Two cross rails form the middle of a clothes rack's top shelf. Each rail end is fixed to the shelf's side arm by one screw, which is yours to design: four per rack, 400,000 a year.

From the arm's outer face inward, the screw passes through:

- the arm, a 12 mm thick tube with only 0.4 mm of wall, 5.2 mm holes and a 60 µm paint coat;
- the 2 mm floor of a plastic socket, also with a 5.2 mm hole;
- a steel nut fixed in the rail. It has a plain 4.2 mm mouth 1.5 mm deep, then an M4 thread to 8 mm.

The joint should be rigid against sway without crushing the arm or the socket. Tightening is to 1 N m with the line's 2.5 mm hexagon key. In use each end carries about 6 N of wet washing. The screw must not work loose over 2,000 openings in a damp room.

Tightened directly, an M4 screw at 1 N m would clamp with about 1,250 N and squeeze the hollow arm. So this is a shoulder screw: a 5 mm shoulder, 14 mm long, spans the arm and the socket floor and seats on the steel nut. The clamping stays in steel. The shoulder matches the bare stack, so only the paint is nipped, which takes out the rattle.

The head is 8 mm across and 2.2 mm high, with a domed top that won't catch cloth and a 2.5 mm hexagon socket 1.5 mm deep. Below the shoulder, a 3.55 mm neck lets the thread roll out cleanly. The M4 thread then fills the nut to its full 8 mm depth.

C10C steel, cold headed with a rolled thread and zinc plated, suits the number. So short a joint soon loses its preload, so the thread carries a dry band of thread lock; its hold is still to be tested.

CAD program (CadQuery, mm):

```python
"""Shelf screw."""

import math

import cadquery as cq

TUBE_T = 12
PIN_D = 5
PIN_HEAD = 8
SCREW_CROWN = 2.2
KEY, KEY_DEEP = 2.5, 1.5  # socket for an ISO 2936 hexagon key
THREAD = 4
NECK_D = 3.55
NECK_L = 1
NUT_L = 8
WASHER_T = 1
LEAD = 0.4
FLOOR = 2
HEAD_WALL = 1.5
HEAD_PLAY = 0.55
FRAME = 2 * TUBE_T + WASHER_T
HEAD_SKIN = HEAD_PLAY + HEAD_WALL
CHEEK = TUBE_T / 2 + HEAD_SKIN
SHOULDERS = {"Pivot screw": FRAME + FLOOR, "Shelf screw": TUBE_T + FLOOR, "Catch pin": CHEEK + TUBE_T / 2 + FLOOR}
shoulder = SHOULDERS["Shelf screw"]

rim, tip = (PIN_HEAD / 2, SCREW_CROWN / 4), -shoulder - NUT_L

# the crown is a sphere centred on the axis
drop = SCREW_CROWN - rim[1]
crown_r = (rim[0] ** 2 + drop ** 2) / (2 * drop)
half = math.asin(rim[0] / crown_r) / 2
crown_mid = (crown_r * math.sin(half), SCREW_CROWN - crown_r * (1 - math.cos(half)))

screw = (
    cq.Workplane("XZ")
    .moveTo(0, SCREW_CROWN)
    .threePointArc(crown_mid, rim)
    .lineTo(PIN_HEAD / 2, 0)
    .lineTo(PIN_D / 2, 0)
    .lineTo(PIN_D / 2, -shoulder)
    .lineTo(NECK_D / 2, -shoulder)
    .lineTo(NECK_D / 2, -shoulder - NECK_L)
    .lineTo(THREAD / 2, -shoulder - NECK_L)
    .lineTo(THREAD / 2, tip + LEAD)
    .lineTo(THREAD / 2 - LEAD, tip)
    .lineTo(0, tip)
    .close()
    .revolve(360, (0, 0), (0, 1))
)
socket = (
    cq.Workplane("XY", origin=(0, 0, SCREW_CROWN))
    .polygon(6, KEY / math.cos(math.pi / 6))
    .extrude(-KEY_DEEP)
)

result = screw.cut(socket)
```
